- Connects the ends of two heating ribbons that stand on shelves one above the other in a furnace.
- Datum: furnace axis for radii, the lower shelf's top for heights, the ribbons' end faces for distances along the ring.
- Each ribbon ends in a radial leg, 1 thick, R456 to R508. The lower one stands at heights 0 to 12, the upper one at 165 to 177.
- The upper shelf, 25 thick, has an opening from 15 to 90 past the ribbons' ends, reaching out to R515.
- Another phase's bar stands in the same opening at R498 to R502, 68 to 80 past the ends.
- The retort's surface is at R418; live metal stays 25 or more away.
- It carries 78 A for up to 50 hours in air at up to 750 °C. The brickwork grows less than metal does.
- 60 a year.

This is a conductor that should not become a heater. It is FeCrAl like the ribbons it is welded to, since copper or mild steel would scale away at 750 °C. With 12 x 4 mm it has four times a 12 x 1 ribbon's section, and so a quarter of the heat per length: 78² x 1.45 / 48 x 0.243 m = 45 W.

It is a flat C, laser-cut from 4 mm sheet. The two legs are 12 high and 165 apart, so each meets the full height of its ribbon. The upright lies 33 to 45 past the ribbons' ends. That is 18 mm inside the opening's edge and 23 short of the other phase's bar. Set at R468, it also stands 28 mm further in than that bar, and 48 from the retort.

Hot, the upright grows by about 165 x 15e-6 x 730 = 1.8 mm, more than the brickwork does. The ribbons only stand on their shelves, so the upper one can rise by the difference. The inside corners have a 4 mm radius.

The model, in OpenSCAD:

```openscad
// Lower jumper. x points outward from the middle of its thickness, which lies at R468;
// y runs along the ring from the ribbons' end faces, z up from the lower shelf's top.

$fn = 96;

SHELF_Z = [330, 455, 620, 785, 910, 1035];  // top faces, from the bottom tier up
JUMPER_T = 4;
JUMPER_W = 12;
SHORT_REACH = 45;
CORNER_R = 4;
span = SHELF_Z[2] - SHELF_Z[1];
reach = SHORT_REACH;

module rounded_rectangle(size, r) {
    offset(r = r)
        square([size[0] - 2 * r, size[1] - 2 * r], center = true);
}

module link() {
    rotate([90, 0, 90])
        linear_extrude(height = JUMPER_T, center = true)
            difference() {
                square([reach, span + JUMPER_W]);
                translate([0, (span + JUMPER_W) / 2])
                    rounded_rectangle([2 * (reach - JUMPER_W), span - JUMPER_W], CORNER_R);
            }
}

link();
```
